Requirements for the joint between a spraying drone's leg and the flat underside of its body. Datum: the point where the leg's axis meets that underside; x runs outboard.

- The leg is an 18 mm round tube that leans outward by 18° on its way down. It must come off for repair.
- The body has four M4 inserts, at x = −16.6 and +3.4 mm, 20 mm to each side of the leg.
- Worst landing: 760 N upward at the skid, 469 mm below the datum and 152 mm outboard.
- The leg must neither turn nor pull out.
- Hosed down daily, 0 to 40 °C.
- Four per machine, 12,000 a year.

The landing load tries to lever the socket off the body, so the flange and its inboard side matter most. I mould it in glass-filled nylon along the leg's axis, with the parting on the slanting flange; the tube's bore then needs no slide.

The tube enters 36 mm deep, in a bore of 18.2 mm that opens slightly to the mouth. The outside there is 27 mm, for a wall of about 4 mm. An M4 cross bolt keeps the leg from turning or dropping out and comes undone for repair. Its seats are flat, 28 mm apart.

The flange is 8 mm thick and 54 mm wide. It pivots on its outboard edge, and the two inboard screws hold it down: 760 N × 142 mm over 27 mm is 4.0 kN, or 2.0 kN each. A 2 mm gusset stiffens that side.

This landing sets both thicknesses. Each inboard screw pulls 12 mm from the socket's wall, on a strip of flange some 31 mm wide: 24 N m on 331 mm³ is 73 MPa, and damp glass-filled nylon breaks at about 110. A 3.5 mm flange would break, at 380 MPa. M4 × 16 screws reach 8 mm into the inserts. The wall at the tube's end carries 760 N × 150 mm, or 114 N m, at 67 MPa; with an outside of 24.4 mm at the mouth it would be 100 MPa, which leaves no margin. The mould fills through the flange, the thickest part, to keep voids out of it. Flange and inserts both need a drop test.

The part in CadQuery (millimetres):

```python
"""Leg socket. z runs up the leg from the brief's datum, so the face that meets the body slants by 18 degrees."""

import math
import cadquery as cq

ARM_Z = 512  # floor to the arms' axes
DRAFT = 0.6
M4_CLEAR = 4.5
KNEE_Z = -26
SLIP = 0.1  # a side, round a drawn tube in its socket
LEG_D = 18
LEG_Y = 68
LEG_LEAN = 18
SKID_X = 264
FOAM_D = 34
SKID_Z = FOAM_D / 2
SOCKET_SCREWS = [(x, y) for x in (95, 115) for y in (48, 88)]
SOCKET_L, SOCKET_FLOOR, SOCKET_BOLT, SOCKET_FLANGE, SOCKET_FLAT = 44, 8, 30, 8, 14


def slope(angle):
    return math.tan(math.radians(angle))


lean = math.radians(LEG_LEAN)
SOCKET_FACE = cq.Plane(
    origin=(0, 0, 0),
    xDir=(math.cos(lean), 0, -math.sin(lean)),
    normal=(math.sin(lean), 0, math.cos(lean)),
)  # level, in a leg's own frame
SOCKET_X = SKID_X - (ARM_Z + KNEE_Z - SKID_Z) * slope(LEG_LEAN)
FLANGE_HOLES = [(x - SOCKET_X, y - LEG_Y) for x, y in SOCKET_SCREWS]
drilled = True

r = LEG_D / 2 + 4.5
top = 8

# its edges lean with the leg, and still reach past the screws' heads
flange = (
    cq.Workplane("XY", origin=(-7, 0, 12))
    .placeSketch(cq.Sketch().rect(34, 54).vertices().fillet(6))
    .extrude(-24, taper=1)
    .intersect(cq.Workplane(SOCKET_FACE).rect(80, 80).extrude(-SOCKET_FLANGE))
)

barrel = (
    cq.Workplane("XZ")
    .polyline([
        (0, -SOCKET_L),
        (r, -SOCKET_L),
        (r + (SOCKET_L + top) * slope(DRAFT), top),
        (0, top),
    ])
    .close()
    .revolve(360, (0, 0), (0, 1))
)

# seats for the cross bolt
grow = 2 * (SOCKET_BOLT + top) * slope(DRAFT)
seats = (
    cq.Workplane("XY", origin=(0, 0, top))
    .rect(9 + grow, 2 * SOCKET_FLAT + grow)
    .extrude(-(top + SOCKET_BOLT + 6), taper=DRAFT)
)

grow = 2 * (16 + top) * slope(1)
rib = (
    cq.Workplane("XY", origin=(-14.5, 0, top))
    .rect(9 + grow, 2 + grow)
    .extrude(-(16 + top), taper=1)
)

bore = (
    cq.Workplane("XZ")
    .polyline([
        (0, -SOCKET_L),
        (LEG_D / 2 + SLIP + (SOCKET_L - SOCKET_FLOOR) * slope(0.5), -SOCKET_L),
        (LEG_D / 2 + SLIP, -SOCKET_FLOOR),
        (LEG_D / 2 - 1, -SOCKET_FLOOR),
        (LEG_D / 2 - 1 + (SOCKET_FLOOR + top) * slope(1), top),
        (0, top),
    ])
    .close()
    .revolve(360, (0, 0), (0, 1))
)

socket = (
    barrel.union(seats)
    .union(rib)
    .intersect(cq.Workplane(SOCKET_FACE).rect(80, 80).extrude(-80))
    .union(flange)
    .cut(bore)
)

if drilled:
    screws = (
        cq.Workplane(SOCKET_FACE)
        .workplane(offset=1)
        .pushPoints(FLANGE_HOLES)
        .circle(M4_CLEAR / 2)
        .extrude(-(SOCKET_FLANGE + 2))
    )
    bolt = (
        cq.Workplane("ZX")
        .center(-SOCKET_BOLT, 0)
        .circle(4.1 / 2)
        .extrude(LEG_D, both=True)
    )
    socket = socket.cut(screws).cut(bolt)

result = socket
```
